Two fingers carry a light beam into an open wafer pod. The beam passes 4.5 mm inside the front edge of the 300 mm wafers and is broken by each in turn. One finger design must serve left and right: 800 a year for 400 load ports.

Each finger hangs under the top bar of a moving frame, 110 mm from the middle. The bar is 15.88 mm deep and 7 mm thick. From the middle of its underside, the beam lies 36.5 mm forward and 1.2 mm down. The sensor head is a pin, 2 mm thick and 9 mm long, with a 1.2 mm lead already fixed to it. It lies across the finger and looks at its partner. The lead comes along the bar's rear from either side and must not bend tighter than 8 mm.

The port's door sweeps past 14 mm below the bar. Keep 20 mm away from the wafers. The load is only the finger's own weight. Alcohol wipes.

The head comes with its lead on and cannot be threaded through a hole. So its seat is a slot open at the top, 2.05 mm wide, and the lead drops into a 3.2 mm groove behind it. At the rear the groove flares to the full 16 mm width, so the lead can turn left or right at its 8 mm radius.

An M2 set screw from the tip clamps the head. There are two such holes, 9 mm apart, and only the inner one is used. That makes one part fit both sides.

The finger ends 3.5 mm past the beam. Its inner corner is then √(142² + 102²) = 175 mm from the wafers' axis, 25 mm clear of their edge. It hangs 9.5 mm below the bar, over 4 mm above the door's path, and its underside tapers toward the tip.

Two M3 screws from above hold it, and a 1.5 mm step against the bar's front keeps it square. It is profiled from the side in 6061 and anodised.

CAD program (build123d, mm):

```python
"""Sensor finger."""

import math
from typing import NamedTuple
from build123d import *

X, Y, Z = Vector(1, 0, 0), Vector(0, 1, 0), Vector(0, 0, 1)
SUNK = "ISO10642"
PITCH = {2: 0.4, 2.5: 0.45, 3: 0.5, 4: 0.7, 5: 0.8, 6: 1, 8: 1.25}


def frame(origin, z, x):
    """A place whose z and x axes point the given ways."""
    return Location(Plane(origin, x_dir=x, z_dir=z))


def spots(way, level, pairs):
    """Places on a face square to an axis, their z along way; pairs are the other two coordinates."""
    if way.X:
        return [frame((level, y, z), way, Y) for y, z in pairs]
    if way.Y:
        return [frame((x, level, z), way, X) for x, z in pairs]
    return [frame((x, y, level), way, X) for x, y in pairs]


def grid(firsts, seconds):
    return [(a, b) for a in firsts for b in seconds]


def row(count, pitch, middle=0):
    return [middle + (k - (count - 1) / 2) * pitch for k in range(count)]


class Screws(NamedTuple):
    """The screws of one joint. Places lie on the parting face, z toward the heads; grip is the length above that face."""
    name: str
    norm: str
    d: float
    length: float
    grip: float
    places: list

    def at(self, *frames):
        return self._replace(places=[f * p for f in frames for p in self.places])


MAPPER_T = 15.88
MAPPER_BAR = 7
FINGER_W = 16
FINGER_REACH = 40
FINGER_DROP = 9.5
FINGER_GROOVE = 3.2
BEAM = (36.5, -1.2)
BEAM_HEAD_D, BEAM_SEAT = 2, 2.05
HEAD_SET_SCREWS = spots(X, FINGER_REACH, grid(row(2, 9), [BEAM[1]]))  # the inner one of each finger clamps its sensor head
FINGER_SCREWS = Screws("Finger screw", SUNK, 3, 12, MAPPER_BAR, spots(Z, 0, grid([2], row(2, 9))))


def rect(u, v, radius=0, mode=Mode.ADD):
    """In a sketch: the rectangle between the two values of u and of v."""
    with Locations((sum(u) / 2, sum(v) / 2)):
        if radius:
            RectangleRounded(abs(u[1] - u[0]), abs(v[1] - v[0]), radius, mode=mode)
        else:
            Rectangle(abs(u[1] - u[0]), abs(v[1] - v[0]), mode=mode)


def span(size, middle=0):
    return (middle - size / 2, middle + size / 2)


def rod(d, z0, z1, places=(Pos(),), mode=Mode.ADD):
    """A round boss from z0 to z1 on the axis of each place."""
    with Locations(*[p * Pos(0, 0, (z0 + z1) / 2) for p in places]):
        Cylinder(d / 2, abs(z1 - z0), mode=mode)


def drill(d, z0, z1, places=(Pos(),)):
    rod(d, z0, z1, places, Mode.SUBTRACT)


def thread_depth(screws):
    return math.ceil(2 * (screws.length - screws.grip + 1.5 * PITCH[screws.d])) / 2


def blind_thread(d, depth, places):
    drill(d, 0, -depth, places)
    drill(d - PITCH[d], -depth, -depth - 3 * PITCH[d], places)


def tap(screws, through=0):
    """Tapped holes under the parting face: blind, or through a piece of that thickness."""
    if through:
        drill(screws.d, 0, -through, screws.places)
    else:
        blind_thread(screws.d, thread_depth(screws), screws.places)


lip, taper, tip_t, flare = 1.5, 11, 4.5, (-4.5, -1)
with BuildPart() as finger:
    with BuildSketch(Plane.XZ):
        Polygon((-MAPPER_T / 2, -FINGER_DROP), (FINGER_REACH - taper, -FINGER_DROP), (FINGER_REACH, lip - tip_t), (FINGER_REACH, lip),
                (MAPPER_T / 2, lip), (MAPPER_T / 2, 0), (-MAPPER_T / 2, 0), align=None)
        rect(span(BEAM_SEAT, BEAM[0]), (BEAM[1] - BEAM_SEAT / 2, lip), mode=Mode.SUBTRACT)  # the head drops in with its lead on
    extrude(amount=FINGER_W / 2, both=True)
    with BuildSketch(Plane.XY.offset(lip)):  # groove for the sensor lead
        rect((-MAPPER_T, BEAM[0] + 0.5), span(FINGER_GROOVE), 1.2)
        Polygon((-MAPPER_T, -FINGER_W), (flare[0], -FINGER_W / 2), (flare[1], -FINGER_GROOVE / 2), (flare[1], FINGER_GROOVE / 2), (flare[0], FINGER_W / 2),
                (-MAPPER_T, FINGER_W), align=None)
    extrude(amount=-lip - FINGER_GROOVE, mode=Mode.SUBTRACT)
    tap(FINGER_SCREWS, FINGER_DROP)
    drill(2, 0, BEAM[0] - FINGER_REACH, HEAD_SET_SCREWS)  # M2
    drill(2 - PITCH[2], 0, BEAM[0] - FINGER_REACH - BEAM_HEAD_D, HEAD_SET_SCREWS)

result = finger.part
```
